Water that runs down the rubber liner of a blasting cabinet's door must drop inside the chamber. The liner's lower end therefore slopes inward, and this part carries the slope from below.

Heights count from the top of the doorway's lower rim, depths from the door pan's inner face. The liner is 796 mm wide and hangs at depth 24. At height 68, measured to the sharp corner, it turns inward in a bend of 60 mm inside radius and falls at 35 degrees to depth 104, where it ends in a loose hanging skirt. The skirt brushes over the rim whenever the door swings, and must stay free to bend.

The part sits on the pan, which is 2 mm stainless sheet. Its face is free above height 43 and for 368 mm to either side of the middle. As the door swings, the part must clear the rim by at least 10 mm.

It is always wet, with glass beads in the water. Build rate: 50 a year.

The liner needs a shelf at its own slope, so this is a 2 mm stainless 304 sheet, laser cut and folded once. The foot stands flat on the pan, and the shelf leaves it downward at 35 degrees.

The shelf's upper face continues the liner's slope back to the pan, so the rubber, which is 3 mm thick, lies flat on it from depth 51, where its bend ends, and can be bonded there. It ends at depth 96. That is 8 mm short of the skirt, which stays free to bend. The tip's underside is then 16 mm above the rim, against the 10 asked for.

At 680 mm wide it fits between the limits on the pan, 28 mm inside them at each end.

The foot is 24 mm high, with five 8 mm holes 150 mm apart for plug welds. The welder reaches them from the open side, and the shelf's underside needs no weld.

The part in FreeCAD (millimetres):

```python
"""Liner deflector. A shelf inside the door, on which the liner's curl is bonded. Its origin lies on the pan, level with the curl's knee."""

import math
import FreeCAD as App
import Part
from FreeCAD import Vector

SHEET = 2  # this part and the door pan; the bend has an inside radius of one thickness
PLUG_WELD, PLUG_WELDS, PLUG_WELD_END = 8, 5, 40  # holes in the foot: size, number, and the outer ones from its ends
LINER_OFF = 26
CURL_REACH = 80
CURL_SLOPE = 35
CURL_FALL = math.tan(math.radians(CURL_SLOPE))
DEFLECTOR_W, DEFLECTOR_FOOT, DEFLECTOR_SHORT = 680, 24, 8  # it carries the curl, and ends so far short of the skirt


def folded(thickness, *points):
    """The section of a folded sheet, in the YZ plane. The points follow one face to its sharp corners; the metal lies to their left. A third number is that bend's own radius."""
    insides = [p[2] if len(p) == 3 else thickness for p in points[1:-1]]
    line = [Vector(0, p[0], p[1]) for p in points]
    ways = [(b - a).normalize() for a, b in zip(line, line[1:])]
    lefts = [Vector(0, -w.z, w.y) for w in ways]
    edges = [Part.LineSegment(line[k], line[k] + lefts[k] * thickness).toShape() for k in (0, -1)]
    for depth in (0, thickness):
        last = line[0] + lefts[0] * depth
        for k, (corner, inside) in enumerate(zip(line[1:-1], insides)):
            reach = inside + thickness if ways[k].cross(ways[k + 1]).x > 0 else -inside
            middle = (lefts[k] + lefts[k + 1]).normalize()
            centre = corner + middle * (reach / middle.dot(lefts[k]))
            arc = [centre + n * (depth - reach) for n in (lefts[k], middle, lefts[k + 1])]
            edges += [Part.LineSegment(last, arc[0]).toShape(), Part.Arc(*arc).toShape()]
            last = arc[2]
        edges.append(Part.LineSegment(last, line[-1] + lefts[-1] * depth).toShape())
    return Part.Face(Part.Wire(Part.sortEdges(edges)[0]))


off = LINER_OFF - SHEET
root, edge = (off - SHEET) * CURL_FALL, CURL_REACH - DEFLECTOR_SHORT
section = folded(SHEET, (root + DEFLECTOR_FOOT, SHEET), (root, SHEET), (-edge * CURL_FALL, off + edge))
part = section.translated(Vector(-DEFLECTOR_W / 2, 0, 0)).extrude(Vector(DEFLECTOR_W, 0, 0))

pitch = (DEFLECTOR_W - 2 * PLUG_WELD_END) / (PLUG_WELDS - 1)
holes = [
    Part.makeCylinder(
        PLUG_WELD / 2,
        3 * SHEET,
        Vector(-DEFLECTOR_W / 2 + PLUG_WELD_END + k * pitch, root + DEFLECTOR_FOOT / 2 + SHEET, -SHEET),
    )
    for k in range(PLUG_WELDS)
]

result = part.cut(holes)
Part.show(result)
```
